This part closes a drone's motor pod from below, and holds and cools the motor's speed controller. Take x outward from the rotor axis and z up from the arm's axis. The pod housing, a drum 68 mm across outside and 64.4 mm inside, ends at z = 0, over a 1 mm foam gasket to be squeezed to 0.6. It has M3 threads at (±10.5, ±28) and 3.4 mm holes at (-80, ±20) and (-73, ±20), beside the 30 mm arm tube, which ends at x = -42 and must be gripped between both parts. The 64 × 44 mm board is centred at x = 1, its underside at z = -10.4 on a 0.6 mm thermal pad, with M2.5 screws 57 × 37 mm apart. Its leads come out of the tube through a rubber grommet, 27 mm across, which both parts squeeze into a 25 mm bore from x = -41 to -37. A lamp lens, 30 mm wide and reaching down to z = -8, looks outward from x = 34, and has ears 35 mm wide. The controller passes 30 A, or 66 A for seconds, in rain and spray. Peak thrust is 118 N; 6,000 a year.

Heat, sealing and a tube clamp meet in one piece, and 6,000 a year pay for a die. I cast it in A380, then drill, tap and paint it.

The board's pad lies on a floor 1.5 mm thick. Under it, 14 fins, 1.4 mm thick and 6 mm deep, add roughly 7,900 mm² of surface. The board's screw holes are blind, in bosses that reach down among the fins, so they open no path for water.

The inner end is half of a clamp 50 mm long, with M3 threads in its ears. Thrust acts 67 mm beyond its middle and loads it with 8 N m. The rim lies 0.6 mm below the housing, so the clamp can close on the tube. Stops 0.45 mm high beside the cover screws then limit the gasket's squeeze, and four pegs locate the gasket. The lens drops into a slot in the outer wall, which traps its ears. The slot leaves it about 0.1 mm a side, so it is glued in all round to keep water out.

The part in CadQuery (millimetres):

```python
"""Pod cover. The controller's finned tray and the lower half of the tube clamp."""

import math
import cadquery as cq

CAST_DRAFT = 2  # die-cast walls
LEAD_WAY = 25
TUBE_D = 30
DRUM_D = 68
CLAMP_FROM, CLAMP_TO, CLAMP_D, CLAMP_GAP = -92, -42, 34, 0.6
CLAMP_SCREWS = [(x, s * 20) for x in (-80, -73) for s in (1, -1)]
CLAMP_EAR = 6
FIN_PITCH, FIN_T, BOX_FIN_T, FIN_REACH, FIN_DEEP = 4.5, 1.9, 1.4, 23.5, 19.5
POD_PLAN = [(38.5, 25), (-30, 25), (-42, 16)]
HOOD_TIP, LENS_TIP, LENS_HALF, LENS_DEEP = 43, 46, 15, 8
COVER_FLOOR = 11
COVER_WALL = 1.5
COVER_FLANGE = 2.4
COVER_PEG, COVER_PEG_D, COVER_PEG_H = (19, 24.3), 2.4, 2  # four pegs centre gasket and cover in the drum
COVER_SCREWS = [(a * 10.5, b * 28) for a in (1, -1) for b in (1, -1)]
COVER_STOP_ASIDE, COVER_STOP_D, COVER_STOP_H = 2.6, 3.2, 0.45  # the clamp closes on the tube first; then a stop beside each screw limits the gasket's squeeze
LEAD_WAY_END, NECK_END = -28.6, -26  # the neck runs on past the leads' way, and closes the tray's floor
ESC_X = 1
ESC_RISE = 0.6
ESC_Z = ESC_RISE - COVER_FLOOR
ESC_SCREWS = [(a * 28.5, b * 18.5) for a in (1, -1) for b in (1, -1)]
UP, DOWN = (0, 0, 1), (0, 0, -1)


def widen(length, angle):
    """How much a diameter or width changes over a length of draft."""
    return 2 * length * math.tan(math.radians(angle))


def both_sides(half):
    """An outline from its half on +x."""
    return [*half, *((-x, y) for x, y in reversed(half))]


def both_flanks(half):
    """An outline from its half on +y."""
    return [*half, *((x, -y) for x, y in reversed(half))]


def corners(point):
    return [(a * point[0], b * point[1]) for a in (1, -1) for b in (1, -1)]


def level(points, z):
    return [(p[0], p[1], z) for p in points]


def oblong(x0, x1, y0, y1, radius):
    plate = cq.Sketch().rect(x1 - x0, y1 - y0).vertices().fillet(radius)
    return plate.moved(cq.Location(((x0 + x1) / 2, (y0 + y1) / 2, 0)))


def copies(solid, places):
    return cq.Compound.makeCompound([solid.moved(cq.Location(p)) for p in places])


def rods(places, way, length, d, draft):
    """Round bosses, narrowing by the draft."""
    rod = cq.Solid.makeCone(d / 2, (d - widen(length, draft)) / 2, length, cq.Vector(0, 0, 0), cq.Vector(*way))
    return copies(rod, places)


COARSE = {2.5: 0.45, 3: 0.5}


def tapped(places, tap, depth, tap_depth):
    """Holes drilled to the core size, each with its drill point, and threads at their major diameter."""
    r = (tap - COARSE[tap]) / 2
    tool = (
        cq.Workplane("XZ")
        .polyline([(0, 0), (tap / 2, 0), (tap / 2, -tap_depth), (r, -tap_depth), (r, -depth), (0, -depth - 0.6 * r)])
        .close()
        .revolve(360, (0, 0, 0), (0, 1, 0))
    )
    return copies(tool.val(), places)


CLAMP_FINS = [CLAMP_FROM + 3 + FIN_PITCH * k for k in range(11)]
BOX_FINS = [CLAMP_FINS[-1] + FIN_PITCH * k for k in range(4, 18)]


def fins(stations, profile, deep, thick=FIN_T):
    """Cooling fins across the pod, thinning toward z = deep."""
    blank = cq.Workplane("YZ", origin=(CLAMP_FROM, 0, 0)).polyline(profile).close().extrude(HOOD_TIP - CLAMP_FROM)
    near = max(p[1] for p in profile)
    slabs = (
        cq.Workplane("XY", origin=(0, 0, near))
        .pushPoints([(x, 0) for x in stations])
        .rect(thick, 80)
        .extrude(deep - near, taper=1.2)
    )
    return slabs.intersect(blank)


ESC_BOSSES = [(ESC_X + x, y) for x, y in ESC_SCREWS]

under = -COVER_FLOOR - COVER_WALL

# flange and tray
cover = cq.Workplane(obj=rods([(0, 0, 0)], DOWN, COVER_FLANGE, DRUM_D, CAST_DRAFT))
plan = cq.Sketch().face(cq.Wire.makePolygon([cq.Vector(x, y, 0) for x, y in both_flanks(POD_PLAN)], close=True)).vertices(">X").fillet(3)
cover = cover.union(cq.Workplane("XY").placeSketch(plan).extrude(under, taper=CAST_DRAFT))

# half of the tube clamp with its neck and ears
r, first, last = CLAMP_D / 2, CLAMP_SCREWS[0][0] - 5.2, CLAMP_SCREWS[-1][0] + 5.2
clamp = (
    cq.Workplane("XY")
    .polyline([
        (CLAMP_FROM, 0), (CLAMP_FROM + 0.6, r), (first - 1, r), (first, r + 0.3), (last, r + 0.3), (last + 1, r),
        (CLAMP_TO, r), (CLAMP_TO + 5, 15.3), (NECK_END, 15.3), (NECK_END, 0),
    ])
    .close()
    .revolve(180, (0, 0, 0), (-1, 0, 0))
)
cover = cover.union(clamp)
ears = [oblong(first + 0.6, last - 0.6, *sorted((s * 12, s * 24.2)), 3) for s in (1, -1)]
cover = cover.union(cq.Workplane("XY").placeSketch(*ears).extrude(-CLAMP_EAR - CLAMP_GAP, taper=CAST_DRAFT))

# fins, and bosses for the controller's screws
cover = cover.union(fins([x for x in CLAMP_FINS if not -85 < x < -68], both_sides([(FIN_REACH, 0), (FIN_REACH - 1, -7), (11, -FIN_DEEP)]), -FIN_DEEP - 1))
cover = cover.union(fins(BOX_FINS, both_sides([(24.2, under + 1), (23, -FIN_DEEP + 1)]), -FIN_DEEP, BOX_FIN_T))
cover = cover.union(rods(level(ESC_BOSSES, under + 1), DOWN, FIN_DEEP + under + 0.5, 6.4, CAST_DRAFT))

# the tray's inside
tray = oblong(-31.6, POD_PLAN[0][0] - 2.5, -22.9, 22.9, 2)
cover = cover.cut(cq.Workplane("XY").placeSketch(tray).extrude(-COVER_FLOOR, taper=CAST_DRAFT))
for s in (1, -1):
    pocket = (
        cq.Workplane("XY")
        .polyline([(-33.6, s * 14.5), (-33.6, s * 19), (-38.5, s * 15.4), (-38.5, s * 14.5)])
        .close()
        .extrude(-3, taper=CAST_DRAFT)
    )
    cover = cover.cut(pocket)
cover = cover.union(cq.Workplane("XY", origin=(0, 0, -COVER_FLOOR)).pushPoints(ESC_BOSSES).circle(3).extrude(ESC_RISE))

# tube bed and the leads' way
tube_bed = (
    cq.Workplane("XY")
    .polyline([
        (CLAMP_FROM - 1, 0), (CLAMP_FROM - 1, TUBE_D / 2), (CLAMP_TO, TUBE_D / 2),
        (CLAMP_TO + 0.2, LEAD_WAY / 2), (LEAD_WAY_END, LEAD_WAY / 2), (LEAD_WAY_END, 0),
    ])
    .close()
    .revolve(360, (0, 0, 0), (1, 0, 0))
)
cover = cover.cut(tube_bed)

lens_slot = (
    cq.Workplane("XY", origin=((30 + LENS_TIP) / 2, 0, 0))
    .rect(LENS_TIP - 30, 2 * (LENS_HALF + 0.1))
    .extrude(-LENS_DEEP, taper=CAST_DRAFT)
)
cover = cover.cut(lens_slot)

# room for the gasket, and for the clamp to close on the tube
gap = (
    cq.Workplane("XY")
    .box(HOOD_TIP - CLAMP_FROM + 1, 2 * DRUM_D, CLAMP_GAP, centered=(False, True, False))
    .translate((CLAMP_FROM - 1, 0, -CLAMP_GAP))
)
cover = cover.cut(gap)

# pegs and stops
cover = cover.union(rods(level(corners(COVER_PEG), -1), UP, COVER_PEG_H + 1, COVER_PEG_D, 3))
stops = [(x, y + math.copysign(COVER_STOP_ASIDE, y), -CLAMP_GAP) for x, y in COVER_SCREWS]
cover = cover.union(rods(stops, UP, COVER_STOP_H, COVER_STOP_D, 3))

# screw holes
cover = cover.cut(tapped(level(CLAMP_SCREWS, -CLAMP_GAP), 3, CLAMP_EAR + 3, CLAMP_EAR + 2))
cover = cover.cut(cq.Workplane("XY").pushPoints(COVER_SCREWS).circle(3.4 / 2).extrude(-COVER_FLANGE - 1))
cover = cover.cut(tapped(level(ESC_BOSSES, ESC_Z), 2.5, 6.4, 5))

result = cover
```
